Behind a robot's sprung bumper we need a fixed part that holds its sensors and stops it at the end of its stroke. It stands on the nose plate. Take the plate's top as height 0, x from the centre line, and y rearward from the plane where the bumper must stop.

The plate has tapped M4 holes at (±44, y 15). M5 screw ends stick up 2 mm from it at x ±57.5 and ±86.5, y 17. Two stop posts of 8.5 mm diameter strike at x ±85, height 10.5, with up to 500 N on one of them in a corner hit. Two switches and a range sensor mount from the front on the stop plane, at x ±44 and 0, height 17; each has two M3 threads 16 apart. The bumper's top is at height 38. Splash water reaches it.

An angle is enough: a foot on the plate and a web in the stop plane. I fold it from 3 mm mild steel and zinc-plate it. The single bend puts stops and switches on the same face, so the switching point doesn't depend on a joint between them.

The posts set the width. At x ±85 they need metal on both sides, so the bracket is 188 wide. 500 N acting 9 mm above the foot's mid-plane gives 4.5 Nm. About 21 mm of web shares it, with a modulus of 32 mm³, so the stress is near 140 MPa, below the 235 yield.

The web is 32 high, which covers the sensors and stays under the bumper's top. The foot is 26 deep, so its rear edge lies 11 mm behind the two screws and resists tipping. Four 6.5 mm holes clear the screw ends, so the foot lies flat. The sensors are held by six M3 screws from behind.

The model, in OpenSCAD:

```openscad
// Bumper bracket. Drawn in the robot's coordinates: the nose plate's top is at z = 70, the stop plane at y = -229, and +y points rearward.

$fn = 96;
eps = 0.01;

SHEET = 4;
LIGHT = 3;
NOSE_Z = 66;
NOSE_TOP = NOSE_Z + SHEET;
BUMPER_WEB = -229;
BUMPER_PIN_X = 72;

BUMPER_FOLD = [[BUMPER_WEB, 102], [BUMPER_WEB, NOSE_TOP], [-203, NOSE_TOP]];
BUMPER_FOOT_SCREWS = [[-44, -214], [44, -214]];
SWITCH_X = 44;
BLOCK_EARS = [[-14.5, 17], [14.5, 17]];
BLOCK_SCREWS = [for (x = [-BUMPER_PIN_X, BUMPER_PIN_X], ear = BLOCK_EARS) [x + ear.x, BUMPER_WEB + ear.y]];
FRONT_SCREWS = [for (x = [-SWITCH_X, 0, SWITCH_X], u = [-8, 8]) [x + u, 87]];

// A rectangle from the origin, with the corner at the origin rounded.
module rounded_corner(size, r) {
    hull() {
        translate([r, r]) circle(r);
        translate([r, 0]) square([size.x - r, size.y]);
        translate([0, r]) square([size.x, size.y - r]);
    }
}

// A strip 2 x half wide, bent along the fold line.
module folded(line, half, t, r) {
    size = [line[2].x - line[1].x, line[0].y - line[1].y];
    rotate([90, 0, 90])
        linear_extrude(2 * half, center = true)
            translate(line[1])
                difference() {
                    rounded_corner(size, r + t);
                    translate([t, t]) rounded_corner(size, r);
                }
}

// Round holes of diameter d through a sheet that lies on z = 0.
module holes(points, d, t) {
    for (p = points)
        translate([p.x, p.y, -eps])
            cylinder(d = d, h = t + 2 * eps);
}

difference() {
    folded(BUMPER_FOLD, 94, LIGHT, LIGHT);
    translate([0, 0, NOSE_TOP]) {
        holes(BUMPER_FOOT_SCREWS, 4.5, LIGHT);
        holes(BLOCK_SCREWS, 6.5, LIGHT);
    }
    translate([0, BUMPER_WEB + LIGHT, 0])
        rotate([90, 0, 0])
            holes(FRONT_SCREWS, 3.4, LIGHT);
}
```
